Rear cover of a hand-held control console. Datum: the case's centre, seen from behind.
- The case's outline, one quarter of it, mirrored both ways: (134.5, 32), (138, 41), (138, 57.5), (123.5, 72), (97, 72), (82, 66); the first and last corners are rounded 6.5 mm.
- Eight M2.5 threads in its rim, 6.5 mm deep: (±134.5, ±49) and (±45, ±62.7). Screws are 8 mm long.
- A 28 mm speaker is bonded inside at (-108, -42), on a ring that starts at 11.5 mm radius, and must be heard.
- A 310 g battery leans on the inside through two foam pads; with 5 g knocks that is 15 N.
- The operator's fingers rest on it for hours. The console need not be watertight.
- 200 a year.

Nothing here asks for depth, so the lid is a flat sheet, laser-cut to the case's outline so that no edge stands out under the fingers. A milled lid would cost more and do no more.

I take 5052 at 2.5 mm. The 8 mm screws then reach 5.5 mm into the 6.5 mm threads, more than two diameters, without touching bottom. Eight screws spread the battery's 15 N to 2 N each.

The holes are 2.9 mm, so the screws find their threads all round the rim. They leave 2 mm of metal to the edge at the sides.

For the speaker I cut seven 3 mm holes, one in the middle and six round it at 6 mm. They reach out to 7.5 mm radius, well inside the bonding ring, so the glue keeps its full width. Small round holes also keep fingers off the cone. The lid is tumbled and anodised black.

The model, in FreeCAD:

```python
"""Console lid."""

import math
import FreeCAD as App
import Part
from FreeCAD import Vector

CASE_X, CASE_Y = 138, 72
CASE_QUARTER = [(134.5, 32), (CASE_X, 41), (CASE_X, 57.5), (123.5, CASE_Y), (97, CASE_Y), (82, 66)]
LID_T = 2.5
LOBE_X = 45
LID_SCREWS = [(134.5, 49), (LOBE_X, 62.7)]
SPEAKER_AT = (-108, -42)
GRILLE_D = 3
GRILLE_PITCH = 6
CLEAR = {2: 2.4, 2.5: 2.9, 3: 3.4, 4: 4.5}


def four(x, y):
    return [(x, y), (-x, y), (-x, -y), (x, -y)]


def quarter_turn(points, turns):
    for _ in range(turns):
        points = [(-p[1], p[0], *p[2:]) for p in points]
    return points


def across(points):
    """A run of corners, followed by its mirror image in x."""
    return [*points, *[(-p[0], *p[1:]) for p in reversed(points)]]


def all_round(quarter):
    """The corners of the first quadrant, mirrored into all four."""
    return across(quarter) + quarter_turn(across(quarter), 2)


def plate(points, thickness):
    """A plate through corners (x, y) or (x, y, fillet radius)."""
    corners = [Vector(p[0], p[1], 0) for p in points]
    solid = Part.Face(Part.makePolygon(corners + corners[:1])).extrude(Vector(0, 0, thickness))
    for radius in sorted({p[2] for p in points if len(p) > 2}):
        middles = [Vector(p[0], p[1], thickness / 2) for p in points if p[2:] == (radius,)]
        edges = [e for e in solid.Edges if any(e.CenterOfMass.distanceToPoint(m) < 1e-3 for m in middles)]
        solid = solid.makeFillet(radius, edges)
    return solid


LID_HOLES = [p for x, y in LID_SCREWS for p in four(x, y)]
GRILLE = [SPEAKER_AT] + [(SPEAKER_AT[0] + GRILLE_PITCH * math.cos(k * math.pi / 3), SPEAKER_AT[1] + GRILLE_PITCH * math.sin(k * math.pi / 3)) for k in range(6)]


def case_outline():
    return all_round([(*p, 6.5) if k in (0, 5) else p for k, p in enumerate(CASE_QUARTER)])


lid = plate(case_outline(), LID_T)
for d, places in ((CLEAR[2.5], LID_HOLES), (GRILLE_D, GRILLE)):
    lid = lid.cut([Part.makeCylinder(d / 2, LID_T + 2, Vector(x, y, -1)) for x, y in places])

result = lid
Part.show(result)
```
